This piece joins a robot's shoulder to its upper arm tube. Positions are in mm from the shoulder's face, along the arm.

- From 0 to 20 it fits over a ring of 127.96 mm, h6, with twelve M5 threads evenly round its rim at 10, the first at 0°.
- A bought rubber band, 20 wide and 3 thick for a 144 mm seat, must hide those screws. The housing next to it is 149 across.
- The arm tube starts at 150: 115 outside, 107 bore, free for 37. It is bonded on, with two 3 mm dowels at 156, at 60° and 240°.
- A strap 52 wide, centred at 88, holds a cable against it.
- Screw heads within an 84 mm circle at the tube's far end must be reached straight through it.
- Bending up to 484 N m when the brakes catch the arm.
- 200 a year.

Everything here is round and shares one axis, so the piece is turned from thick 6061-T6 tube. That holds the H7 bore true to the spigot and wastes less than solid bar.

At the root, an 8 mm wall takes twelve countersunk M5 screws. Their heads sink just below a 144 mm seat, and the band covers them. At 484 N m the most loaded screw carries about 4 x 484/(12 x 0.128) = 1.3 kN.

Past the band the outside narrows from 149 to 128 mm, with a 5 mm wall and a straight length for the strap, and then to the tube's 115. The spigot is 35 mm long and 0.1 mm smaller than the tube's bore, for the bond. Its 4.5 mm wall sees about 14 N/mm². Its 97.9 mm bore is the narrowest place, and still clears the 84 mm circle of screw heads.

The model, in OpenSCAD:

```openscad
// Root cone.

$fn = 192;

SHOULDER_D = 150;
CIRCLE_SCREWS = 12;
SCREW = 5;
SCREW_CLEAR = 5.5;
PIN_FIT = 0.02;  // holes that hold a dowel are reamed so much under size
BOND = 0.1;
BAND_W = 20;
BAND_T = 3;
ROOT_COLLAR_D = 128;
ROOT_COLLAR = [56, 120];
ROOT_L = 150;
ROOT_RING_D = 128;
UPPER_TUBE_D = 115;
UPPER_TUBE_BORE = 107;
SOCKET_L = 35;
PIN_IN = 6;
PIN_D = 3;

d = SHOULDER_D - 1;
neck = SHOULDER_D - 2 * BAND_T;
spigot = UPPER_TUBE_BORE - BOND;
end = ROOT_L + SOCKET_L;

ARC_STEPS = 12;
eps = 0.1;

function unit(v) = v / norm(v);
function point(c) = [c[0] / 2, c[1]];

// The points that round corner p by r, between its neighbours a and b.
function fillet(a, p, b, r) =
    let (back = unit(a - p), on = unit(b - p),
         half = acos(back * on) / 2,
         run = r / tan(half),
         centre = p + unit(back + on) * r / sin(half),
         from = p + back * run - centre,
         to = p + on * run - centre)
    [for (k = [0:ARC_STEPS]) centre + r * unit(from + (to - from) * k / ARC_STEPS)];

function chamfer(a, p, b, size) = [p + unit(a - p) * size, p + unit(b - p) * size];

// The profile of a turned piece, through (diameter, z) corners.
// A third number rounds that corner, or chamfers it if negative.
module half_section(corners) {
    n = len(corners);
    polygon([
        for (k = [0:n - 1])
            let (c = corners[k], p = point(c),
                 a = point(corners[(k + n - 1) % n]),
                 b = point(corners[(k + 1) % n]))
            each len(c) == 2 ? [p]
                : c[2] > 0 ? fillet(a, p, b, c[2])
                : chamfer(a, p, b, -c[2])
    ]);
}

// Places on a diameter that look outward.
module radial(d, angles, z = 0) {
    for (a = angles)
        rotate([0, 0, a]) translate([d / 2, 0, z]) rotate([0, 90, 0]) children();
}

module through(d, depth) {
    translate([0, 0, -depth]) cylinder(d = d, h = depth + eps);
}

module countersunk(m, clear, depth, sunk = 0) {
    head = 2.24 * m + 2 * sunk;
    rotate_extrude()
        half_section([[0, 1], [head + 1, 1], [head + 1, 0.5], [clear, -(head - clear) / 2],
                      [clear, -depth], [0, -depth]]);
}

module root_screws(d) {
    radial(d, [for (k = [0:CIRCLE_SCREWS - 1]) 360 * k / CIRCLE_SCREWS], BAND_W / 2) children();
}

// Their holes are drilled and reamed through tube and spigot together, once the bond has cured.
module tube_pins(d, z) {
    radial(d, [60, 240], z) children();
}

module cone() {
    difference() {
        rotate_extrude()
            half_section([
                [ROOT_RING_D, 0, -0.8],
                [neck, 0, -0.3],
                [neck, BAND_W],
                [d, BAND_W],
                [d, BAND_W + 6, 12],
                [ROOT_COLLAR_D, ROOT_COLLAR[0] - 6, 20],
                [ROOT_COLLAR_D, ROOT_COLLAR[1], 20],
                [UPPER_TUBE_D, ROOT_L],
                [spigot, ROOT_L],
                [spigot, end, -1],
                [spigot - 9, end],
                [spigot - 9, ROOT_L - 4],
                [ROOT_COLLAR_D - 10, ROOT_COLLAR[1] - 6],
                [ROOT_COLLAR_D - 10, ROOT_COLLAR[0] - 10],
                [ROOT_RING_D, BAND_W + 6]
            ]);
        root_screws(neck) countersunk(SCREW, SCREW_CLEAR, 10, 0.2);
        tube_pins(spigot, ROOT_L + PIN_IN) through(PIN_D - PIN_FIT, 6);
    }
}

cone();
```
